Two barrels in the linkage over a little finger's knuckle must be kept 18 mm apart, and this link does it in both pull and push, up to 120 N when the fingertip is pressed with 10 N. Each barrel is 8.0 mm wide over its bush flanges and turns on a shoulder screw that this link holds, with a 3.8 mm head, a shoulder 1.99 mm across and 10.3 mm long, and an M1.6 thread 2.1 mm long; a flat cable hangs in a bow between the barrels, below the line through the pivots, and a channel-shaped cover with an 11.4 mm mouth goes over the top. The glove is worn indoors, and 200 links are needed a year.

The link only pulls and pushes, so two slim side bars do the work and the middle stays free for barrels and cable. Milled 7075-T6 holds the two pin holes in line across both bars.

The bars are 8.2 mm apart, 1.5 mm thick and 3 mm deep. At a pin hole the 4.6 mm boss leaves 2.6 × 1.5 mm in each bar, so 120 N gives 15 MPa. The screws set the size here, not the load.

Each shoulder passes the near bar and enters the far one by 0.6 mm before it seats. The pin is then held at both ends and the thread carries no shear. On that side a 4 mm boss stands 1.2 mm out for the thread.

One web joins the bars near mid-length. It is 1.8 mm long and only 1.2 mm deep, flush with the top, so the cable can bow beneath it. Over the bars the link measures 11.2 mm, which fits the cover's mouth.

The model, in build123d:

```python
"""Little top link."""

import math
from collections import namedtuple
from build123d import *

GAP = 4.1  # half the room between two cheeks
BAR_FACE = 5.6  # outer face of a side bar
OUTER = 5.9  # outer face of a fork's cheek
TAPPED_FACE, TAPPED_R = 6.8, 2.0  # the boss that a pivot screw is threaded into
BAR = 3.0  # depth of a bar
BOSS_R = 2.3
WEB_LONG = 2.5  # each of a long link's two webs
TOP_WEB = 1.2  # a top link's web lies close under its cover, clear of the cable
BLEND = 2.1  # inside corners, for a 4 mm cutter
BLOCK = 11.5
FLOOR = 3.2  # from a sensed pivot to the floor of its fork
HUB_NOSE = 4, 5.0  # along the rear rocker, and out from it
PIN_HOLE = 2.0
PIN_HEAD = 3.8
PIN_SEAT = GAP + 0.6  # the shoulder enters the far cheek, so that the thread carries no shear
RELIEF_D, RELIEF = 1.7, 0.4  # for the run-out of a pivot screw's thread
M16 = 1.6
Stage = namedtuple("Stage", "back front rocker upper bend kink aim post swing skew web links side nose ears collar", defaults=((), (), 0))


def knuckled(stage, closed):
    """The stage with its swing from the fork's chin to the nose beside the hub."""
    return stage._replace(nose=HUB_NOSE, swing=(closed, round(180 - math.degrees(math.asin((HUB_NOSE[1] + BAR / 2) / stage.back)), 2)))


FINGER = Stage(14.5, 20.5, 26, 16, 8, 8, 118, 90, None, 150, (10, 12.2), ("Rear rocker", "Long rocker", "Coupler", "Top link", "Link cover"), 1)
MCP = knuckled(FINGER._replace(front=25, aim=110, post=76, skew=165, web=(13.2, 15.2), links=("MCP rear rocker", "Long rocker", "MCP coupler", "MCP top link", "Link cover")), 26.5)
LITTLE_MCP = knuckled(FINGER._replace(back=12, front=18, aim=103, post=92, skew=140, web=(9, 10.8), links=(*MCP.links[:2], "Little coupler", "Little top link", "Short link cover")), 30)


def polar(length, angle):
    return Vector(length * math.cos(math.radians(angle)), length * math.sin(math.radians(angle)))


def belt(*discs):
    """The outline of a belt round discs (centre, radius), counter-clockwise."""
    discs = [(Vector(c), r) for c, r in discs]
    pairs = list(zip(discs, discs[1:] + discs[:1]))
    out = [math.degrees(math.atan2((b - a).Y, (b - a).X) - math.acos((ra - rb) / (b - a).length)) for (a, ra), (b, rb) in pairs]
    with BuildSketch() as outline:
        with BuildLine():
            for k, ((a, ra), (b, rb)) in enumerate(pairs):
                CenterArc(a, ra, out[k - 1], (out[k] - out[k - 1]) % 360)
                Line(a + polar(ra, out[k]), b + polar(rb, out[k]))
        make_face()
    return outline.sketch


def bar(a, b, deep=BAR):
    return belt((a, deep / 2), (b, deep / 2))


def discs(radius, *centres):
    with BuildSketch() as outline:
        with Locations(*centres):
            Circle(radius)
    return outline.sketch


def blended(*shapes, radius=BLEND):
    """The shapes as one outline, its inside corners rounded for the cutter."""
    with BuildSketch() as outline:
        add(shapes)
        offset(amount=radius)
        offset(amount=-radius)
    return outline.sketch


def slot(start, end, half=GAP, low=-FLOOR, high=BLOCK, radius=BLEND):
    """The room between two cheeks or rails, milled along Y."""
    with BuildPart() as room:
        with BuildSketch(Plane.XZ.offset(-high)):
            with Locations(((start + end) / 2, 0)):
                RectangleRounded(end - start, 2 * half, radius) if radius < half else SlotOverall(end - start, 2 * half)
        extrude(amount=high - low)
    return room.part


def pivot_holes(side, *centres):
    """A shoulder screw passes one cheek, seats in the other."""
    with BuildPart() as holes:
        extrude(discs(PIN_HOLE / 2, *centres), amount=side * OUTER)
        extrude(discs(PIN_HOLE / 2, *centres), amount=-side * PIN_SEAT)
        extrude(discs(RELIEF_D / 2, *centres), amount=-side * (PIN_SEAT + RELIEF))
        extrude(discs(M16 / 2, *centres), amount=-side * 2 * OUTER)
        with BuildSketch(Plane.XY.offset(side * BAR_FACE)):
            add(discs(PIN_HEAD / 2 + 0.1, *centres))
        extrude(amount=side)
    return holes.part


def side_pivots(stage, coupler):
    return [polar(-stage.back, stage.bend)] * coupler + [Vector(0, 0), Vector(stage.front, 0)]


def side_slots(stage, coupler):
    """Both ends are forks, and a long link has a window between two webs."""
    web = stage.web
    window = [(web[0] + WEB_LONG, web[1] - WEB_LONG)] if web[1] - web[0] > 4 * WEB_LONG else []
    rooms = [slot(start, end, low=-BLOCK) for start, end in ((-stage.back * coupler - 2 * BOSS_R, web[0]), *window, (web[1], stage.front + 2 * BOSS_R))]
    return rooms if coupler else [*rooms, slot(web[0] - 2 * BLEND, web[1] + 2 * BLEND, low=-BLOCK, high=BAR / 2 - TOP_WEB)]


stage = LITTLE_MCP
coupler = False

pivots = side_pivots(stage, coupler)
with BuildPart() as link:
    extrude(blended(*[bar(a, b) for a, b in zip(pivots, pivots[1:])], discs(BOSS_R, *pivots)), amount=BAR_FACE, both=True)
    with BuildSketch(Plane.XY.offset(-stage.side * BAR_FACE)):
        add(discs(TAPPED_R, *pivots))
    extrude(amount=stage.side * (BAR_FACE - TAPPED_FACE))
    add(side_slots(stage, coupler), mode=Mode.SUBTRACT)
    add(pivot_holes(stage.side, *pivots), mode=Mode.SUBTRACT)

result = link.part
```
